Each fibre port of our transceiver needs a part that centres a 1.25 mm LC ferrule and focuses 850 nm light between its end face and a die in a metal can. Two per module: 1,000,000 a year.

Datum is the ferrule's stop plane, positive out of the port.

- The LC plug fits over an outside diameter of 2.92 mm, up to +4.0.
- A fixed bulkhead from −2.4 to −0.2 holds the part in a 2.97 mm seat and takes the plug's spring push. The seat closes round the part from two sides.
- Behind it there is room 5.2 mm across, back to −6.0.
- The can is 2.7 mm across and 1.8 mm long. Its header, 3.3 mm across, starts at −6.0; the die sits 0.6 mm in front of it. The can is moved up to 0.1 mm sideways for alignment, then glued.

Our moulding shop cannot fill walls under 1.0 mm in clear plastic.

Bore, stop and lens must share one axis, so they are one moulding in PPSU, which passes 850 nm light. One polished pin forms the bore and stop, another the cup and lens.

The bore is 1.255 mm, 5 µm over the ferrule. With 2.92 mm outside, the wall is only 0.83 mm. Sleeve and flange are therefore moulded with stock and turned to size, which also takes off the gate.

A flange 4.2 mm across and 0.8 mm thick bears on the bulkhead's front and takes the plug's push. The neck behind it is 2.25 mm long, 0.05 mm more than the bulkhead, and 0.05 mm thinner than the seat, so the seat cannot squeeze the bore.

The rear cup is 4.95 mm outside and 2.9 mm inside: a wall of 1.025 mm that thins to 1.005 mm at the mouth, just over the moulding limit, with 0.1 mm round the can for alignment. At 4.9 mm outside the mouth's wall would be 0.98 mm, which our shop cannot fill. The cup has 0.25 mm of play across in the 5.2 mm room. The lens is an asphere of 0.62 mm radius at −3.75. A relief 0.45 mm across in the stop keeps the fibre's end from touching.

The part in CadQuery (millimetres):

```python
"""Lens barrel. Origin: the ferrule stop; z points out of the port."""

from math import sqrt
import cadquery as cq

FERRULE_X, FERRULE_D, SLEEVE_D, SLEEVE_L = 42.6, 1.255, 2.92, 4.0
BULKHEAD_X = 42.4
FLANGE_D, FLANGE_T, CUP_D, CUP_X, CUP_END = 4.2, 0.8, 4.95, 36.85, 40.15  # the cup's wall is 1.005 at its mouth: under 1.0 it would not fill
LENS_X, LENS_R, LENS_CONIC, LENS_D = 38.85, 0.62, -1.4, 1.3  # asphere: images a die 0.6 above the header on the ferrule stop
MOUTH, RELIEF_D, RELIEF_L = 0.2, 0.45, 0.3  # the relief clears the fibre, and is smaller than the ferrule's end face
SLEEVE_LEAD, ROOT_R = 0.15, 0.2  # the sleeve's wall of 0.83 is too thin to mould, so its outside is turned
CAN_D = 2.7
GLUE_GAP = 0.1

back, cup, flange = (x - FERRULE_X for x in (CUP_X, CUP_END, BULKHEAD_X))
bore, sleeve, socket = FERRULE_D / 2, SLEEVE_D / 2, CAN_D / 2 + GLUE_GAP
radii = [LENS_D / 2 * i / 8 for i in range(9)]
lens = [(r, LENS_X - FERRULE_X + r**2 / (LENS_R + sqrt(LENS_R**2 - (1 + LENS_CONIC) * r**2))) for r in radii]

barrel = (
    cq.Workplane("XZ")
    .spline(lens)
    .lineTo(socket, lens[-1][1])
    .lineTo(socket + 0.02, back)
    .lineTo(CUP_D / 2, back)
    .lineTo(CUP_D / 2, cup)
    .lineTo(sleeve, cup)
    .lineTo(sleeve, flange)
    .lineTo(FLANGE_D / 2, flange)
    .lineTo(FLANGE_D / 2, flange + FLANGE_T)
    .lineTo(sleeve + ROOT_R, flange + FLANGE_T)
    .tangentArcPoint((sleeve, flange + FLANGE_T + ROOT_R), relative=False)
    .lineTo(sleeve, SLEEVE_L - SLEEVE_LEAD)
    .lineTo(sleeve - SLEEVE_LEAD, SLEEVE_L)
    .lineTo(bore + MOUTH, SLEEVE_L)
    .lineTo(bore, SLEEVE_L - MOUTH)
    .lineTo(bore, 0)
    .lineTo(RELIEF_D / 2, 0)
    .lineTo(RELIEF_D / 2, -RELIEF_L)
    .lineTo(0, -RELIEF_L)
    .close()
    .revolve(360, (0, 0, 0), (0, 1, 0))
)

result = barrel
```
